The electronics box on our tracker needs a lid with depth. Its shell has a flat rim of 68 x 48 mm, 3.8 mm wide. Count everything from that rim, outward.

The contents stand 15 mm past it: a module with a dealer's board of 45 x 28 mm over it, in the middle. Two guide tabs rise 4 mm from the shell's short ends, with their inner faces 64.8 mm apart. Four 2.2 mm tapping screws come through the shell from behind, at 58 x 38 mm pitch, and stand 7 mm past the rim. Dealers will open it now and then. It sees handling, sun and dust, but no set load. 300 a year.

A plain deep tray does this. At 20.5 mm high with a 2 mm roof, it leaves 18.5 mm inside for contents of 15.

The outline is 64.4 x 44.4 mm, which sits between the tabs with 0.2 mm at each end. The 2 mm wall then lands on the inner part of the shell's rim, so the joint closes all round.

Four 6 mm posts rise from the roof to the rim. Their 1.7 mm holes are 9 deep, so the screws cut 7 mm of thread and do not bottom. Between the posts 52 x 32 mm stay free for the board.

The lid is printed in PETG on its outer face. Walls and posts then grow straight up, and nothing inside needs support. A 1.2 mm chamfer takes the sharp edge off the outer face.

The part in FreeCAD (millimetres):

```python
"""Box lid."""

import FreeCAD as App
import Part
from FreeCAD import Vector

box_y = (-50, 18)
box_height = 48
box_corner = 4
box_wall = 2
lid_depth = 20.5
lid_inset = 1.8
box_post_d = 6
box_screw_inset = 5


def rod(at, d, length, way=Vector(0, 0, 1)):
    return Part.makeCylinder(d / 2, length, at, way)


box_screws = [(y, z) for y in (box_y[0] + box_screw_inset, box_y[1] - box_screw_inset) for z in (-box_screw_inset, box_screw_inset - box_height)]


def box_block(inset, depth):
    block = Part.makeBox(
        depth,
        box_y[1] - box_y[0] - 2 * inset,
        box_height - 2 * inset,
        Vector(0, box_y[0] + inset, inset - box_height),
    )
    corners = [e for e in block.Edges if abs(e.CenterOfMass.x - depth / 2) < 0.01]
    return block.makeFillet(max(box_corner - inset, 1), corners)


lid = box_block(lid_inset, lid_depth)
lid = lid.makeChamfer(1.2, [e for e in lid.Edges if e.CenterOfMass.x > lid_depth - 0.01])
lid = lid.cut(box_block(lid_inset + box_wall, lid_depth - box_wall))

posts = [rod(Vector(0, y, z), box_post_d, lid_depth - box_wall, Vector(1, 0, 0)) for y, z in box_screws]
lid = lid.fuse(posts).removeSplitter()

holes = [rod(Vector(0, y, z), 1.7, 9, Vector(1, 0, 0)) for y, z in box_screws]
lid = lid.cut(holes)

result = lid
Part.show(result)
```
